One of the two side plates of a drone's removable landing leg, this part takes half of a 270 N landing from the foot up to the arm, a 25 mm tube. Measured inboard from the rotor's axis and down from the tube's, it is screwed to two spacers with M2.5 threads at 55.5 and 81 mm, both 15.2 mm down, and to a foot with an M4 bolt at 24 mm, 196 mm down; the spacers hold its inner face 14.25 mm from the leg's middle plane and the foot holds it at 2.5 mm. A 6 mm spring button on the arm, 63.6 mm inboard and 17.8 mm down, must catch it as the leg slides up, and the leg should be light and let the rotor's wash through; 600 plates are wanted each year.

The foot is narrower than the arm, so a flat plate can't lie on both. I cut the plate from 2 mm 7075-T6 by laser and give it two shallow bends, 46 and 178 mm below the tube. Between them it slants in by 5°, and at both ends it lies flat on its seats. The inside radius is 8 mm, enough for this hard alloy at so small an angle.

Seen from the side it tapers toward the foot, and four windows turn it into a ladder with 4 mm rails, but for wider ones on both sides of the top window. That saves mass and leaves little area under the rotor. At the top of the longest window, 135 N with a 26 mm lever over rails 19.4 mm apart, plus half the direct load, puts about 250 N on the outer rail. It would buckle at about 340 N even with pinned ends. A strong sideways load at the same time is not covered and must be tested.

The 6 mm hole for the button is what locks the leg. On its way there the pressed button slides along the plate, past the top window. With a 4 mm rail there too, it would spring out into that window and stop the leg 9.8 mm below its locked place, where it can pass for locked. So the window's outer edge lies 68 mm from the rotor's axis, 1.4 mm inboard of the button's side, and solid metal keeps the button pressed until it meets its hole. The leg's other side plate meets a button of its own, and I ask its designer for the same edge at 68 mm.

The model, in CadQuery:

```python
"""Left leg plate."""

import math
import cadquery as cq

CLEAR = {2: 2.2, 2.5: 2.7, 3: 3.2, 4: 4.3}
ROTOR_X = 284
PIVOT_X = 91
ARM_ANGLE = 45
ARM = (ROTOR_X - PIVOT_X) / math.cos(math.radians(ARM_ANGLE))
LOCK_D = 6
LEG_DROP, LEG_T, LEG_RAIL, LEG_R = 196, 2, 4, 1
FOOT_X = -24
FOOT_D = 22
FOOT_T = 5
FOOT_TIP_D = 14
AXIS_Z = LEG_DROP + FOOT_D / 2  # the front arms' height above the ground
RING_X = (-55.5, -81)
RING_W = 28.5
RING_T = 5
RING_BOTTOM = -18.5
RING_SCREW_Z = -15.2
COLLAR_L = 11
COLLAR_PLAY = 0.1
LEG_LOCK_Z = -17.8
COLLAR_X = RING_X[0] - (RING_T + COLLAR_L) / 2 - COLLAR_PLAY
LEG_TOP, LEG_TOP_Z = (-57, -89), 14.5  # where the outer and the inner edge point to
LEG_WINDOWS = [((7.5, 7.5), (-11, -11)), ((-27.5, -19), (-35.5, -22)), ((-41, -27.5), (-79.5, -68.5)), ((-85.5, -74.5), (-158, -156))]  # heights of the corners: top and bottom, each outer and inner
BUTTON_WAY_X = -68  # the top window ends here, clear of the button's path
LEG_BENDS, LEG_BEND_R = (-46, -178), 8


def side_plane():
    return cq.Workplane("XZ", origin=(0, RING_W, 0))


def holes(d, places):
    return side_plane().pushPoints(places).circle(d / 2).extrude(2 * RING_W)


def leg_side():
    """The leg seen from the side: a ladder with slanted rungs."""
    def edge(inner, z, inset=0):
        way = 1 if inner else -1
        tip = FOOT_X - way * FOOT_TIP_D / 2
        return LEG_TOP[inner] + (tip - LEG_TOP[inner]) * (LEG_TOP_Z - z) / (LEG_TOP_Z + LEG_DROP) + way * inset, z

    def is_rounded(e):
        c = e.Center()
        return c.z > RING_BOTTOM - 1 and (c.z > 0 or c.x < RING_X[1])

    foot = (FOOT_X, -LEG_DROP)
    body = (
        side_plane()
        .polyline([(RING_X[0] + 3.5, LEG_TOP_Z), edge(True, LEG_TOP_Z), (RING_X[1] - 3.5, RING_BOTTOM), edge(True, RING_BOTTOM - 5),
                   edge(True, -LEG_DROP), edge(False, -LEG_DROP), edge(False, RING_BOTTOM)])
        .close()
        .extrude(2 * RING_W)
        .edges("|Y").filter(is_rounded).fillet(LEG_R)
        .union(holes(FOOT_TIP_D, [foot]))
    )
    button_way = (
        side_plane()
        .moveTo(BUTTON_WAY_X, RING_BOTTOM)
        .rect(-BUTTON_WAY_X, LEG_TOP_Z - RING_BOTTOM, centered=False)
        .extrude(2 * RING_W)
    )  # solid metal keeps the button pressed up to its hole
    for top, bottom in LEG_WINDOWS:
        window = (
            side_plane()
            .polyline([edge(False, top[0], LEG_RAIL), edge(True, top[1], LEG_RAIL), edge(True, bottom[1], LEG_RAIL), edge(False, bottom[0], LEG_RAIL)])
            .close()
            .extrude(2 * RING_W)
            .cut(button_way)
            .edges("|Y").fillet(LEG_R)
        )
        body = body.cut(window)
    return (
        body
        .cut(holes(CLEAR[2.5], [(x, RING_SCREW_Z) for x in RING_X]))
        .cut(holes(LOCK_D, [(COLLAR_X, LEG_LOCK_Z)]))
        .cut(holes(CLEAR[4], [foot]))
    )


side = 1

upper, lower = side * (RING_W + LEG_T) / 2, side * (FOOT_T + LEG_T) / 2
slant = math.atan((upper - lower) / (LEG_BENDS[0] - LEG_BENDS[1]))
sin, cos = math.sin(slant), math.cos(slant)
reach = (LEG_BEND_R + LEG_T / 2) * math.tan(slant / 2)  # from a bend's corner to the ends of its arc


def bend_ends(offset):
    """Where the arcs of both bends start and end, from the top down, at this offset from the middle of the sheet."""
    return [
        (upper + offset, LEG_BENDS[0] + reach),
        (upper - reach * sin + offset * cos, LEG_BENDS[0] - reach * cos - offset * sin),
        (lower + reach * sin + offset * cos, LEG_BENDS[1] + reach * cos - offset * sin),
        (lower + offset, LEG_BENDS[1] - reach),
    ]


outer, inner = bend_ends(LEG_T / 2), bend_ends(-LEG_T / 2)
plate = (
    cq.Workplane("YZ", origin=(-ARM / 2, 0, 0))
    .moveTo(upper + LEG_T / 2, LEG_TOP_Z + 1)
    .lineTo(*outer[0])
    .tangentArcPoint(outer[1], relative=False)
    .lineTo(*outer[2])
    .tangentArcPoint(outer[3], relative=False)
    .lineTo(lower + LEG_T / 2, -AXIS_Z)
    .lineTo(lower - LEG_T / 2, -AXIS_Z)
    .lineTo(*inner[3])
    .tangentArcPoint(inner[2], relative=False)
    .lineTo(*inner[1])
    .tangentArcPoint(inner[0], relative=False)
    .lineTo(upper - LEG_T / 2, LEG_TOP_Z + 1)
    .close()
    .extrude(ARM)
    .intersect(leg_side())
)

result = plate
```
